Please design the plate that carries the two cable sockets at the back of a robot's base. The base has an opening 270 wide and 78 high, from 42 to 120 mm above the floor, centred on the base's middle line. Around it are six M6 threads, at −150, 0 and +150 mm across and at 28 and 134 mm up.

Both sockets sit 80 mm up. The power one is centred at +50: body 111 × 34, flange 140 × 43, four M4 screws 130 × 32 apart. The signal one is at −76: body 64 × 34, flange 93 × 43, screws 83 × 32 apart. Their bodies pass through the plate and the screws come from outside. The base's back is 160 high. Fitters push and pull heavy plugs here, in dust and oil mist. 800 a year.

The plate has to bridge the opening and give eight small screws a thread, so that nobody has to hold nuts behind it. Steel DC01, 4 mm thick, does both: M4 has a 0.7 mm pitch, so each screw gets over five turns.

The outline is 324 × 130 mm with 10 mm corners. It overlaps the opening on every side, takes the six M6 screws in 6.6 mm holes and stays below the top of the base.

The windows are 112 × 35 and 65 × 35 mm, half a millimetre clear round each body, and the flanges cover them. At these positions the two flanges stay 9.5 mm apart.

Everything lies in one plane, so a laser cuts outline, windows and holes in one go, and the M4 threads are tapped afterwards. The laser leaves sharp edges, which can cut the fitters' hands, so the outline then gets a 0.5 mm chamfer on both faces. After that, 8 µm of zinc keeps off rust.

CAD program (build123d, mm):

```python
"""Connector plate, lying flat: X runs from the base's middle line to the robot's left, Y up from the floor, Z from the plate's outer face toward the base."""

import math
from dataclasses import dataclass
from build123d import *

@dataclass
class Holes:
    """Drilled holes from mouth to floor. thread: how deep they are tapped; turns: copies, so many degrees about an axis; clamps: the fixture's screws go through them."""
    axis: str
    spots: list
    d: float
    mouth: float
    floor: float
    thread: float = 0
    pitch: float = 0
    ream: bool = False
    flat: bool = False
    turns: tuple = (0,)
    about: Axis = Axis.Z
    clamps: bool = False


@dataclass
class Bolts:
    """A set of cap screws: their heads bear at head, and their thread begins at joint."""
    axis: str
    spots: list
    size: int
    length: int
    head: float
    joint: float

    @property
    def out(self):
        return 1 if self.head > self.joint else -1

    def clear(self, sunk_from=None):
        holes = [Holes(self.axis, self.spots, CLEARANCE[self.size], self.head, self.joint - self.out)]
        if sunk_from is not None:
            holes = [Holes(self.axis, self.spots, COUNTERBORE[self.size], sunk_from, self.head, flat=True), *holes]
        return holes

    def tapped(self, through=0):
        """The threaded holes for these screws. through: the thickness of a wall that the thread must pass right through."""
        pitch = PITCH[self.size]
        return [tapped(self.axis, self.spots, self.size, self.joint, -self.out * math.ceil(max(self.length - abs(self.head - self.joint) + 1.6 * pitch, through + 2.5 * pitch)))]


def tapped(axis, spots, size, mouth, depth, pitch=0, turns=(0,)):
    """Blind threads; depth is signed along the axis, and the drill goes two pitches further."""
    return Holes(axis, spots, size, mouth, mouth + depth + math.copysign(2 * (pitch or PITCH[size]), depth), abs(depth), pitch, turns=turns)


def polar(radius, angle, centre=(0, 0)):
    return (centre[0] + radius * math.cos(math.radians(angle)), centre[1] + radius * math.sin(math.radians(angle)))


def ring(radius, count, start=0, centre=(0, 0)):
    return [polar(radius, start + 360 * k / count, centre) for k in range(count)]


def bearing_to(a, b):
    return math.degrees(math.atan2(b[1] - a[1], b[0] - a[0]))


def oblong(u0, u1, v0, v1, r=0):
    return [(u0, v0, r), (u1, v0, r), (u1, v1, r), (u0, v1, r)]


PITCH = {3: 0.5, 4: 0.7, 5: 0.8, 6: 1, 8: 1.25, 10: 1.5, 12: 1.75, 16: 2, 20: 2.5, 24: 3}
CLEARANCE = {3: 3.4, 4: 4.5, 5: 5.5, 6: 6.6, 8: 9, 10: 11, 12: 13.5, 16: 17.5}
COUNTERBORE = {6: 11, 8: 15, 10: 18, 12: 20, 16: 26}
STOCK = 3  # on machined faces of castings
TIGHT, SHANK_TIGHT = 0.02, 0.03  # interference of bearing rings, keyed hubs, dowels and small pinion shanks, and of the large pinions' shanks
CLAMP_SPAN, CLAMP_HIGH = 40, 42  # DIN 3015-1 clamps, group 4: between their screws, and their height
GASKET, GASKET_GAP = 1, 0.8  # rubber on machined faces: as cut, and as fitted
FOAM, FOAM_GAP = 4, 2.5  # closed-cell foam on a cast face, likewise
SHIM = 1  # the middle one of a graded set; it is picked to preload a pair of taper bearings, or to place a bevel gear
ELBOW_RISE = 200
CROSS_5 = (2.5, 14, 0.3)
WHEEL_5 = (2.5, 66, -0.3)
LAY_5 = (3, 16, 0.3)
RIM_5 = (3, 64, -0.3)
BUSH_D = 58
CARTRIDGE_D = 88
CARTRIDGE_CIRCLE = 74


def centres(a, b):
    return a[0] * (a[1] + b[1]) / 2


@dataclass(frozen=True)
class Motor:
    """A servo's frame: across flats and cut corners, length, flange (thickness, corner radius), pilot, screw circle and size, shaft (diameter, length, bore), air gap's diameter, pinion's key (wide, high, long, depth in the shank)."""
    flats: float
    diagonal: float
    length: float
    flange: tuple
    pilot: float
    circle: float
    screw: int
    shaft: tuple
    gap: float
    key: tuple

    @property
    def key_at(self):
        """From the shaft's end to the middle of the key."""
        return self.key[2] / 2 + 2

    @property
    def shank(self):
        """The diameter of a pinion where it sits in the shaft."""
        return self.shaft[2] + (SHANK_TIGHT if self.shaft[2] >= 20 else TIGHT)


MEDIUM = Motor(120, 116, 240, (12, 24), 95, 132, 8, (28, 60, 14), 68, (5, 5, 22, 3))
BASE_TAIL = -672
TAIL_TOP = 160
BRACKET_PAD = 128
HATCH_BOLTS = Bolts("Z", [(x, y) for x in (-645, -455) for y in (-205, 0, 205)], 6, 12, TAIL_TOP + 3, TAIL_TOP)
PANEL_BOLTS = Bolts("X", [(y, z) for y in (-150, 0, 150) for z in (28, 134)], 6, 12, BASE_TAIL - 4, BASE_TAIL)
ZERO_BOLTS = Bolts("Z", [(-50, 294), (10, 294)], 8, 16, BRACKET_PAD + 4, BRACKET_PAD)
SOCKETS = {"power": ((50, 80), 140, 130, 112), "signal": ((-76, 80), 93, 83, 65)}  # housings 24B and 10B: spot, flange, screws apart, cut-out
PANEL_FACE = 200
BOARD_COVER = [(136, 422, 12), (330, 422, 14), (458, 588, 12), (136, 588, 12)]
COVER_IN = PANEL_FACE + FOAM_GAP
COVER_OUT = COVER_IN + 6
BOARD_COVER_BOLTS = Bolts("Y", [(146, 432), (325, 431), (382, 504), (434, 579), (290, 579), (146, 578)], 6, 20, COVER_OUT, PANEL_FACE)
HUB_COVER_R, HUB_COVER_CIRCLE, GLAND_THREAD = 169, 161, 40
ELBOW_WALL = -58
ELBOW_BRACKET_BOLTS = Bolts("Y", [(-10, -166), (56, -152)], 8, 16, ELBOW_WALL + 10, ELBOW_WALL + 6)
COUPLING_SHELF = -215
COUPLING = (105, 52, COUPLING_SHELF - 22)
COUPLING_BOLTS = Bolts("Z", [(COUPLING[0] + x, COUPLING[1] + y) for x in (22, 54) for y in (-38, 38)], 6, 16, COUPLING_SHELF - 3, COUPLING_SHELF)
COVER_BACK = -310
REAR_BRACKET_BOLTS = Bolts("X", [(-18, 290), (18, 290)], 8, 16, COVER_BACK - 4, COVER_BACK)
REAR_CLAMP = (-348, 0, ELBOW_RISE + CLAMP_HIGH / 2)
WRIST_R = 114
LEFT_FACE = 117
LAY_5_AT = (-centres(LAY_5, RIM_5), 0)
CROSS_AT = (LAY_5_AT[0] - centres(CROSS_5, WHEEL_5), 0)
BEVEL_ROOM_R, BULKHEAD, LID_SEAT = 80, -390, 84
LEFT_COVER_BOLTS = Bolts("Y", [(100, 0), (-160, 86), (-160, -86), (-408, 43), (-408, -43)], 6, 16, LEFT_FACE + 6, LEFT_FACE)
LID_BOLTS = Bolts("Y", ring(85.5, 6, 30, CROSS_AT), 5, 12, LID_SEAT + GASKET_GAP + 3, LID_SEAT)
PINION_FACE = BULKHEAD - SHIM  # a shim under the pinion's housing sets its mounting distance, once the cross shaft is locked
MOTOR_5_SEAT = PINION_FACE - 12
MOTOR_5_BOLTS = Bolts("X", ring(MEDIUM.circle / 2, 4, 45), 8, 35, MOTOR_5_SEAT - MEDIUM.flange[0], BULKHEAD)
TILT_BACK = -58
TILT_COVER_BOLTS = Bolts("X", ring(61, 4, 45), 6, 16, TILT_BACK - 6, TILT_BACK)
WAY = {"X": Vector(1, 0, 0), "Y": Vector(0, 1, 0), "Z": Vector(0, 0, 1)}


def point(axis, spot, level):
    u, v = spot[:2]
    return Vector({"X": (level, u, v), "Y": (u, level, v), "Z": (u, v, level)}[axis])


def loop(points, radii):
    """A closed wire through points, with its corners rounded."""
    ends = []
    for k, (p, r) in enumerate(zip(points, radii)):
        a, b = (points[k - 1] - p).normalized(), (points[(k + 1) % len(points)] - p).normalized()
        half = math.radians(a.get_angle(b)) / 2
        ends.append((p + a * (r / math.tan(half)), p + (a + b).normalized() * (r / math.sin(half) - r), p + b * (r / math.tan(half))) if r else (p, None, p))
    edges = []
    for (first, middle, last), following in zip(ends, ends[1:] + ends[:1]):
        if middle is not None:
            edges.append(Edge.make_three_point_arc(first, middle, last))
        edges.append(Edge.make_line(last, following[0]))
    return Wire(edges)


def outline(axis, corners, level):
    return loop([point(axis, c, level) for c in corners], [c[2] if len(c) > 2 else 0 for c in corners])


def inset(corners, by):
    """The convex, anticlockwise outline that lies so far inside this one."""
    out = []
    for k, c in enumerate(corners):
        p = Vector(c[:2])
        a, b = (Vector(corners[k - 1][:2]) - p).normalized(), (Vector(corners[(k + 1) % len(corners)][:2]) - p).normalized()
        q = p + (a + b).normalized() * (by / math.sin(math.radians(a.get_angle(b)) / 2))
        out.append((q.X, q.Y, max(c[2] - by, 2)))
    return out


def extruded(axis, corners, start, end):
    return Solid.extrude(Face(outline(axis, corners, start)), WAY[axis] * (end - start))


def revolved(axis, profile, centre=(0, 0)):
    section = loop([point(axis, (centre[0], centre[1] - c[0]), c[1]) for c in profile], [c[2] if len(c) > 2 else 0 for c in profile])
    return Solid.revolve(Face(section), 360, Axis(point(axis, centre, 0), WAY[axis]))


def rod(axis, centre, d, start, end, end_d=None):
    """A cylinder, or with end_d a cone."""
    return revolved(axis, [(0, start), (d / 2, start), ((end_d or d) / 2, end), (0, end)], centre)


def left_outline(front, back, half):
    return [(front, -half, half - 1), (front, half, half - 1), (back + 70, half, 1.1 * half), (back, 0.5 * half, 0.4 * half), (back, -0.5 * half, 0.4 * half), (back + 70, -half, 1.1 * half)]


CABLE_COVER_FACE = LEFT_FACE + GASKET_GAP
CABLE_COVER = [(CABLE_COVER_FACE - STOCK, WRIST_R, -438, 108), (126, 113, -437, 107), (138, 98, -428, 97), (148, 72, -412, 80), (154, 42, -394, 60)]  # y, front, back, half height
BEND_K = 0.38


@dataclass
class Sheet:
    """A blank: thickness, outline (or a radius), cut holes (spot, diameter), windows, threads, and square bends (from, to, up or down) that fold what lies left of the line, at a radius of one thickness."""
    thick: float
    edge: object
    holes: list
    windows: tuple = ()
    threads: tuple = ()
    bends: tuple = ()
    base: tuple = None  # a spot that stays flat, if the first hole doesn't

    def flat(self):
        edge = outline("Z", self.edge, 0) if isinstance(self.edge, list) else Wire.make_circle(self.edge)
        return Face(edge, [Wire.make_circle(d / 2, Plane((*spot, 0))) for spot, d in self.holes] + [outline("Z", window, 0) for window in self.windows])


def allowance(thick):
    return math.pi / 2 * thick * (1 + BEND_K)


def bend_line(outer, thick):
    """Where the bend line lies for a flange whose outer face is at outer, on the low side of the blank."""
    return outer + 2 * thick - allowance(thick) / 2


def on_flange(outer, thick, high):
    """Where a spot lies in the blank that stands so high on that flange, from the outside of the bend."""
    return bend_line(outer, thick) - allowance(thick) / 2 - (high - 2 * thick)


def arch(r):
    return [(r, 0.1), (r, r, r - 0.3), (-r, r, r - 0.3), (-r, 0.1)]


def holes_for(bolts, centre=(0, 0)):
    return [((u - centre[0], v - centre[1]), CLEARANCE[bolts.size]) for u, v in bolts.spots]


BUTTONS = [(x, y) for y in (22, 0, -22) for x in (-9, 9)]
GUARD, GUARD_HOLES = oblong(-23, 23, -70, 70, 22), [(0, -58), (0, 58)]
SOCKET_ROWS = 32
SOCKET_BOLTS = Bolts("X", [(y + a * screws / 2, z + b * SOCKET_ROWS / 2) for (y, z), _, screws, _ in SOCKETS.values() for a in (-1, 1) for b in (-1, 1)], 4, 10, PANEL_BOLTS.head - 5, PANEL_BOLTS.head)
MOTOR_5_BACK = MOTOR_5_SEAT - MEDIUM.length
TIE_BOLTS = Bolts("X", [(y, -44) for y in (-18, 0, 18)], 5, 12, MOTOR_5_BACK - 4, MOTOR_5_BACK)
TIE_REACH, TIE_LEVEL = 140, -CLAMP_HIGH / 2  # its clamp holds the wrist's cables on axis 4
LINER = (75, 2.3)
LIP = ((-5, 329), (120, 293))
LIP_WAY = bearing_to(*LIP) + 90
ZERO_FOOT, ELBOW_SHELF, REAR_SHELF = bend_line(BRACKET_PAD, 4), bend_line(COUPLING_SHELF, 4), bend_line(REAR_CLAMP[2], 4)
ZERO_FACE = 316
CABLE_ROOM_EDGE = [(90, 11, 4), (105, 11, 2), (92, 100, 90), (-145, 100, 2), (-150, 76, 6), (-170, 76, 6), (-175, 100, 2), (-361, 100, 60), (-398, 72, 10)]
SHEETS = {
    "Base hatch": Sheet(3, oblong(-657, -443, -217, 217, 14), holes_for(HATCH_BOLTS)),
    "Connector plate": Sheet(4, oblong(-162, 162, 16, 146, 10), holes_for(PANEL_BOLTS), [oblong(y - long / 2, y + long / 2, z - 17.5, z + 17.5, 3) for (y, z), _, _, long in SOCKETS.values()],
                             [(spot, 4) for spot in SOCKET_BOLTS.spots]),
    "Board gasket": Sheet(FOAM, BOARD_COVER, [(spot, 9) for spot in BOARD_COVER_BOLTS.spots], [inset(BOARD_COVER, 19)], base=(230, 431)),
    "Button membrane": Sheet(GASKET, GUARD, [(spot, CLEARANCE[4]) for spot in GUARD_HOLES]),
    "Button guard": Sheet(3, GUARD, [(spot, 14) for spot in BUTTONS] + [(spot, CLEARANCE[4]) for spot in GUARD_HOLES]),
    "Hub cover": Sheet(3, arch(HUB_COVER_R) + arch(GLAND_THREAD / 2 + 0.2)[::-1], [(spot, CLEARANCE[6]) for spot in ring(HUB_COVER_CIRCLE, 6, 30)[:3]], base=(0, 90)),
    "Bevel lid": Sheet(3, 91.5, holes_for(LID_BOLTS, CROSS_AT)),
    "Zero bracket": Sheet(4, [(-72, 96, 6), (34, 96, 6), (34, 152, 60), (86, 268, 10), (*polar(-14, LIP_WAY, LIP[1]), 3), (*polar(26, LIP_WAY, LIP[1]), 4), (*polar(26, LIP_WAY, LIP[0]), 4), (*polar(-130, LIP_WAY, LIP[0]), 200), (-72, 146, 20)],
                          [((x, on_flange(BRACKET_PAD, 4, ZERO_FACE - y)), CLEARANCE[8]) for x, y in ZERO_BOLTS.spots], bends=[((34, ZERO_FOOT), (-72, ZERO_FOOT), 1), (*LIP, -1)], base=(0, 200)),
    "Elbow bracket": Sheet(4, [(-8, -362, 8), (208, -362, 8), (208, -192, 8), (70, -138, 8), (-24, -150, 8), (-24, -245, 30)],
                           holes_for(ELBOW_BRACKET_BOLTS) + [((x, on_flange(COUPLING_SHELF, 4, y - ELBOW_BRACKET_BOLTS.joint)), CLEARANCE[6]) for x, y in COUPLING_BOLTS.spots],
                           bends=[((208, ELBOW_SHELF), (-24, ELBOW_SHELF), -1)]),
    "Clamp bracket": Sheet(4, oblong(-34, 34, 172, 304, 8), holes_for(REAR_BRACKET_BOLTS) + [((s * CLAMP_SPAN / 2, on_flange(REAR_CLAMP[2], 4, COVER_BACK - REAR_CLAMP[0])), CLEARANCE[6]) for s in (-1, 1)],
                           bends=[((34, REAR_SHELF), (-34, REAR_SHELF), -1)]),
    "Cable cover gasket": Sheet(GASKET, left_outline(*CABLE_COVER[0][1:]), holes_for(LEFT_COVER_BOLTS), [CABLE_ROOM_EDGE + [(x, -z, r) for x, z, r in CABLE_ROOM_EDGE[::-1]]], base=(-80, 104)),
    "Tilt gasket": Sheet(GASKET, 70, [*holes_for(TILT_COVER_BOLTS), ((0, 0), 104)], base=(61, 0)),
    "Lid gasket": Sheet(GASKET, 91.5, [*holes_for(LID_BOLTS, CROSS_AT), ((0, 0), 2 * BEVEL_ROOM_R - 2)], base=(85, 0)),
    "Tie bracket": Sheet(4, oblong(-32, 32, on_flange(-TIE_LEVEL, 4, TIE_REACH + 16), 54, 10),
                         [((y, -z), CLEARANCE[5]) for y, z in TIE_BOLTS.spots] + [((s * CLAMP_SPAN / 2, on_flange(-TIE_LEVEL, 4, TIE_REACH)), CLEARANCE[6]) for s in (-1, 1)],
                         bends=[((32, bend_line(-TIE_LEVEL, 4)), (-32, bend_line(-TIE_LEVEL, 4)), 1)]),
    "Tube ring": Sheet(10, 50.5, [((0, 0), LINER[0] - 1)], base=(44, 0)),  # squeezed by 15% between the protection tube and the shaft's cored bore
    "Cartridge shim": Sheet(SHIM, CARTRIDGE_D / 2, [*((spot, CLEARANCE[6]) for spot in ring(CARTRIDGE_CIRCLE / 2, 3)), ((0, 0), BUSH_D + 1.5)], base=(-CARTRIDGE_CIRCLE / 2, 0)),
    "Pinion shim": Sheet(SHIM, 76, [*holes_for(MOTOR_5_BOLTS), ((0, 0), 70)], base=(55, 0)),
}
sheet = SHEETS["Connector plate"]

t, half = sheet.thick, allowance(sheet.thick) / 2
blank = Solid.extrude(sheet.flat(), (0, 0, t))
for spot, size in sheet.threads:
    blank -= rod("Z", spot, size, -1, t + 1)
with BuildPart() as piece:
    add(blank)
    for start, end, up in sheet.bends:
        line = Plane((*start, 0), Vector(end) - Vector(start), (0, 0, 1)).location
        local = line.inverse() * blank
        zone = (local & extruded("Z", oblong(-999, 999, -half, half), -1, t + 1)).bounding_box()
        hinge = Axis((0, -half, 2 * t if up > 0 else -t), (up, 0, 0))
        flange = (local & extruded("Z", oblong(-999, 999, half, 999), -1, t + 1)).translate((0, -2 * half, 0)).rotate(hinge, 90)
        corner = Solid.revolve(Face(outline("Y", oblong(zone.min.X, zone.max.X, 0, t), -half)), 90, hinge)
        add(line * extruded("Z", oblong(-999, 999, -half, 999), -1, t + 1), mode=Mode.SUBTRACT)
        add([line * corner, line * flange])
    chamfer([edge for face in faces().filter_by(Axis.Z) for edge in face.outer_wire().edges()], 0.5)  # round the outline on both faces, for the fitters' hands

result = piece.part
```
